- Fixed left rail of a stacker's two-stage mast; the inner mast rolls up and down in it.
- Datum: the foot it stands on, the truck's centreline, and the vertical line through the roller centres.
- Two rollers, 89.4 mm across, run 324 to 344 mm from the centreline, 390 mm apart in height. The upper one climbs to 1,904 mm.
- Each presses forward or back with up to 13 kN, anywhere on the travel.
- Side-thrust pads reach out to 349.6 mm. The inner mast's moving face is at 321 mm.
- The body's wall meets the upright's outside at 365 mm.
- Cross ties join its front at 1,212 to 1,312, 1,734 to 1,804 and 1,919 to 1,998 mm.
- The inner mast must not run out at the top.
- One per truck, 400 a year.

Rollers that push both forward and back need a track on each side, and the pads need a third face. A rolled channel gives all three in one length, so I saw it from S355 section, 120 x 40 mm with 15 mm walls, 1,998 mm long to the top of the upper tie.

Inside it measures 90 mm, which leaves the rollers 0.6 mm of play. The pads have 0.4 mm to the web. Coating would eat into both, so the tracks are masked.

A roller presses about 16 mm from the flange's root. If only 32 mm of flange length shares 13 kN, the stress is 173 MPa. The whole section sees 13 kN x 390 mm = 5.1 kN m, or 72 MPa.

An M16 thread through the web at 1,958 mm takes a stop screw whose tip stands in the upper roller's way, about 8 mm beyond full lift. Nothing else screws into this upright, so the web has no other hole. Even a 6 mm one, 1 mm from the rear flange where the upper roller passes, would only weaken that corner.

CAD program (CadQuery, mm):

```python
"""Left outer upright. X runs back from the truck's bumper, Y from its centreline, Z up from the floor: the foot is at z = 78, the roller centres are at x = 365."""

import cadquery as cq

LEG_TOP = 78
MAST_X, MAST_Y, MAST_TOP, MAST_DEEP, MAST_WIDE, MAST_WALL = 365, 365, 2076, 120, 40, 15
MAST_STOP = (390, 2036)
MAST_STOP_D = 16


def channel(middle, back, z0, z1):
    """Rolled mast channel with its web at y = back, open toward -Y."""
    x0, x1, tips = middle - MAST_DEEP / 2, middle + MAST_DEEP / 2, back - MAST_WIDE
    web = back - MAST_WALL
    return (
        cq.Workplane("XY", origin=(0, 0, z0))
        .polyline([
            (x0, tips), (x0 + MAST_WALL, tips), (x0 + MAST_WALL, web), (x1 - MAST_WALL, web),
            (x1 - MAST_WALL, tips), (x1, tips), (x1, back), (x0, back),
        ])
        .close()
        .extrude(z1 - z0)
    )


upright = channel(MAST_X, MAST_Y, LEG_TOP, MAST_TOP)

# Tapped hole for the mast stop, through the web
result = (
    upright
    .copyWorkplane(cq.Workplane("XZ", origin=(MAST_STOP[0], MAST_Y, MAST_STOP[1])))
    .circle(MAST_STOP_D / 2)
    .cutBlind(MAST_WALL)
)
```
